On a welding turntable, a copper bar carries 500 A out through the iron housing to the user's cable. Design the insulator that holds this bar in the wall.

The datum is the wall's outer face, at the centre of its opening. The wall is 10 mm thick, and the opening is a round-ended slot, 28 mm long and 14 mm high. M5 threads lie 20 mm to either side; their washers are 10 mm across. A cable entry begins 41 mm to one side. The bar is 18 x 3 mm with rounded edges, and has a 3.2 mm cross hole 7 mm inside the outer face, by which it can be held.

Users tug the cable and leave dust and spatter about. The bar must not touch iron, nor shift in or out. 300 a year.

The block has to insulate and stand tugging, so it is milled from phenolic laminate in one piece: a plate outside and a bush through the wall.

The plate is 55 x 21 x 6 mm, with 5.5 mm holes for the two M5 screws. The washers' edges stay 6 mm from the copper, and the plate ends well short of the cable entry.

The bush is 27 x 13 mm, leaving 0.5 mm all round in the opening. It is 14 mm long, so it stands 4 mm beyond the wall's inner face and keeps the bar away from that edge. At least 4.4 mm of laminate surrounds the bar.

The bar's slot is 18.2 x 3.2 mm and 20 mm long, too deep for a slender cutter in one go, so it is cut from both ends. A 3 mm cross hole takes an insulating pin through the bar. It lies inside the wall, which keeps the pin from falling out.

CAD program (CadQuery, mm):

```python
"""Terminal block. Its bush passes through the wall, so that the tab touches no iron."""

import cadquery as cq

CLEARANCE = {3: 3.4, 5: 5.5, 6: 6.6, 8: 9, 10: 11, 12: 13.5}
BLOCK_L, BLOCK_H, BLOCK_T, BLOCK_SCREWS = 55, 21, 6, [(-20, 0), (20, 0)]
BUSH_L = 27
BUSH_H = 13
BUSH_DEPTH = 14
TAB_T = 3
TAB_PIN_Y = 7
TAB_PIN_D = 3
TAB_PLAY = 0.2
TAB_W = 18

bush = cq.Workplane("XY").slot2D(BUSH_L, BUSH_H).extrude(-BUSH_DEPTH)
tab_slot = (
    cq.Workplane("XY")
    .slot2D(TAB_W + TAB_PLAY, TAB_T + TAB_PLAY)
    .extrude(BUSH_DEPTH, both=True)
)
tab_pin = (
    cq.Workplane("XZ", origin=(0, 0, -TAB_PIN_Y))
    .circle(TAB_PIN_D / 2)
    .extrude(BUSH_H / 2, both=True)
)

block = (
    cq.Workplane("XY")
    .box(BLOCK_L, BLOCK_H, BLOCK_T, centered=(True, True, False))
    .union(bush)
    .cut(tab_slot)
    .faces(">Z")
    .workplane(origin=(0, 0, BLOCK_T))
    .pushPoints(BLOCK_SCREWS)
    .hole(CLEARANCE[5], BLOCK_T)
    .cut(tab_pin)
)

result = block
```
